- A 9 g loudspeaker is glued by its rim into the back of a toy's head. This piece keeps it on its seat if the toy is dropped.
- Datum: the speaker's seat, on its axis; heights are measured away from the seat.
- Speaker: 36 mm across. The flat back of its basket is at 3.5 mm and reaches to 14.9 mm from the axis; the magnet, 16 mm across, ends at 5.5. Terminals lie on one side, at right angles to the line through the bosses, from 9.4 mm off the axis.
- Two 5 mm bosses, 24 mm to either side of the axis, end at 8 mm and have 1.85 mm pilot holes.
- The magnet must not be pressed.
- Needed: 100,000 a year, very cheap.

The bosses stand higher than the magnet, so a flat bar between them clears it by 2.5 mm. It is 7 mm wide and 1.4 mm thick, and so passes beside the terminals. A hole of 2.5 mm at each end takes a thread-forming screw.

The load has to go into the basket. Two feet, 6 mm wide and 1.4 thick, stand 13.5 mm either side of the axis and reach down 4.5 mm, just to the basket's flat back at 3.5. They hold the speaker only when the glue lets go or the toy lands on its face, so the bar carries nothing in normal use.

ABS is enough for that, and the same black grade can run in other small parts. Feet and holes all lie along the draw, so a plain two-part mould makes it.

CAD program (CadQuery, mm):

```python
"""Speaker strap. A bar over the magnet, with two feet that keep the glued basket on its seat in a fall.

The origin lies on the speaker's axis, 8 mm from its seat, where the bar rests on the bosses; z runs toward the seat.
"""

import cadquery as cq

DRAFT = 1  # of the feet, degrees
CLEAR_D = 2.5
SPEAKER_Y, STRAP_Y, STRAP_X, STRAP_T = -28, -20, 24, 1.4  # depths of the seat and of the bosses' ends from the head's middle, the bosses' distance from the axis, and the bar's thickness
SPEAKER_TRAY = 3
SPEAKER_FLOOR = 29

foot = STRAP_Y - (SPEAKER_Y + SPEAKER_TRAY + 0.5)
strap = (
    cq.Workplane("XY")
    .slot2D(2 * STRAP_X + 7, 7)
    .pushPoints([(-STRAP_X, 0), (STRAP_X, 0)])
    .circle(CLEAR_D / 2)
    .extrude(-STRAP_T)
)
feet = (
    cq.Workplane("XY")
    .rarray(SPEAKER_FLOOR - 2, 1, 2, 1)
    .rect(1.4, 6)
    .extrude(foot, taper=DRAFT)
)

result = strap.union(feet)
```
